- Clamps a rubber spring seat to a steel face.
- Datum: the steel face, and the axis of an M10 thread that stands up to 17 mm out of it.
- Rubber seat: 23 mm long from the face, with a 20.2 mm bore. Its free end is flat, 68 mm across.
- The rubber should be squeezed by about 1 mm, however hard the cap is tightened.
- It sits inside a coil spring of 76 mm inner diameter and may reach 60 mm from the face.
- The spring's thrust does not pass through it; it only keeps the seat down.
- Dusty, unheated hall.
- 320 a year.

To limit the squeeze, the cap needs its own stop. It has a stem 22 mm long that passes through the 23 mm seat and lands on the steel. After that, more torque only loads the thread.

The stem is 20 mm across, a free fit in the bore. An M10 thread runs 20 mm up from its foot, so the 17 mm of stud never bottoms. The core hole stays blind, which leaves the outside closed to dust.

The disc is 56 mm across and 8 mm thick. It covers most of the seat's end but stays within its 68 mm, well clear of the coils. All of this is round, so it is turned from S355 bar and tapped in the same clamping, then painted. I put no flats on it, so it has to be gripped by its rim for tightening.

The model, in CadQuery:

```python
"""Seat cap. Z = 0 is the disc's underside; the steel face lies at z = -22, and Z points away from it."""

import cadquery as cq

SEAT_CAP_D, SEAT_CAP_T, SEAT_STEM_D, SEAT_STEM_L = 56, 8, 20, 22
SEAT_THREAD = 10
SEAT_THREAD_L = 20
TAP_DRILL = {6: 5, 8: 6.8, 10: 8.5}


def blind_thread(body, face, size, depth):
    """A tapped hole with its deeper core hole, into the middle of the selected face."""
    return (
        body.faces(face).workplane(origin=(0, 0, 0))
        .hole(size, depth)
        .faces(face).workplane(origin=(0, 0, 0))
        .hole(TAP_DRILL[size], depth + 2 * (size - TAP_DRILL[size]))
    )


def round_piece(points):
    """A round piece about Z, from the (diameter, z) points of its section."""
    return (
        cq.Workplane("XZ")
        .polyline([(d / 2, z) for d, z in points])
        .close()
        .revolve(360, (0, 0, 0), (0, 1, 0))
    )


SEAT_CAP = [(0, -SEAT_STEM_L), (SEAT_STEM_D - 2, -SEAT_STEM_L), (SEAT_STEM_D, 1 - SEAT_STEM_L), (SEAT_STEM_D, 0), (SEAT_CAP_D, 0), (SEAT_CAP_D, SEAT_CAP_T - 2), (SEAT_CAP_D - 4, SEAT_CAP_T), (0, SEAT_CAP_T)]

cap = round_piece(SEAT_CAP)
cap = blind_thread(cap, "<Z", SEAT_THREAD, SEAT_THREAD_L)

result = cap
```
